- Keeps the heat of a grill's reflector from the bowl round it, and carries the reflector.
- Datum: the bowl's axis and the inside of its floor.
- Bowl inside: flat floor with a 76 mm drain; side tapering at 28° from vertical, 214.7 mm radius at 85.4 mm height; upright above 111 mm, at 223.2 mm radius. Bolt heads reach in to 216.7 mm radius, up to 149 mm height. On the floor stand two screw heads, 9.5 mm across and 3.7 mm high, centred 82 mm to each side of the axis.
- Reflector: underside 8 mm up, 64 mm drain, 30° cone from 46 mm radius, upright wall of 209 mm radius. Its ledge, 157.6 mm up, needs support all round.
- Passing through at the front: two heater flanges, 36 × 14 mm, centred 45 mm to each side and 120 mm up; a 6 mm bulb in the middle, 132 mm up.
- Passing from side to side: a 4 mm rod, 60 mm behind the axis and 114 mm up.
- Load: about 70 N, spread round the ledge.
- Heater at 750 °C nearby; some grease.
- 100,000 a year.

The shield should radiate little to the bowl and trap still air on both sides. I use bright stainless 430, 0.61 mm thick, and leave it uncoated, because enamel would radiate far more.

It follows the reflector: a flat floor, a 30° cone and an upright wall of 215.5 mm radius. At the wall that leaves about 6 mm of air to the reflector and 7.7 mm to the bowl, and clears the bolt heads by 1.2 mm. The floor rests on the bowl's, between the two screw heads, which the cone clears by over 2 mm. The corner under the wall sits in the bowl's taper, which centres it.

The wall ends 157.5 mm up, above every bolt head, and its edge carries the reflector's ledge. Spread over that edge, 70 N is under 0.1 MPa.

It is drawn, trimmed and then pierced, with 5 mm bend radii. The 42 × 18 mm windows pass the heater's flanges; the bulb has a 9 mm hole, the rod 8 mm holes, and the drain is 70 mm.

CAD program (FreeCAD, mm):

```python
"""Heat shield. z = 0 is the ground, 640.76 mm below the inside of the bowl's floor; the front faces -Y."""

from math import radians, tan
import FreeCAD as App
import Part
from FreeCAD import Vector

probe_d = 6
probe_z = 773
bowl_t = 0.76
bowl_r = 224
bowl_z = 640
cone_t = 0.61
cone_slope = 30
heat_shield_flat = 67.5
heat_shield_r = 215.5
ledge_z = 799
drain_d, drain_step, window, window_x = 64, 6, (42, 18), 45
element_z = 761
element_d = 8
rest_y = 60
rest_d = 4
SIDES = (1, -1)

base_z = bowl_z + bowl_t
cone_z = base_z + (heat_shield_r - heat_shield_flat) * tan(radians(cone_slope))
top_z = ledge_z - cone_t - 0.08  # allowance on the trimmed edge

# A round pressing, open at the top
heat_shield = Part.makeCone(
    heat_shield_flat, heat_shield_r, cone_z - base_z, Vector(0, 0, base_z)
).fuse(Part.makeCylinder(heat_shield_r, top_z - cone_z, Vector(0, 0, cone_z))).Solids[0]
bends = [
    e for e in heat_shield.Edges
    if isinstance(e.Curve, Part.Circle) and e.Curve.Center.z < top_z - 1
]
heat_shield = heat_shield.makeFillet(5, bends)
top = max(heat_shield.Faces, key=lambda f: f.CenterOfMass.z)
heat_shield = heat_shield.makeThickness([top], -cone_t, 1e-4)

drain = Part.makeCylinder((drain_d + drain_step) / 2, 6, Vector(0, 0, bowl_z))

probe_hole = Part.makeCylinder(
    (probe_d + 3) / 2, bowl_r, Vector(0, 0, probe_z), Vector(0, -1, 0)
)

windows = []
for s in SIDES:
    box = Part.makeBox(
        window[0], bowl_r, window[1],
        Vector(s * window_x - window[0] / 2, -bowl_r, element_z - window[1] / 2),
    )
    corners = [e for e in box.Edges if e.BoundBox.YLength > bowl_r / 2]
    windows.append(box.makeFillet(3, corners))

rest_passage = Part.makeCylinder(
    rest_d, 2 * bowl_r,
    Vector(-bowl_r, rest_y, element_z - (element_d + rest_d) / 2),
    Vector(1, 0, 0),
)

result = heat_shield
for cutter in [drain, probe_hole, *windows, rest_passage]:
    result = result.cut(cutter)
Part.show(result)
```
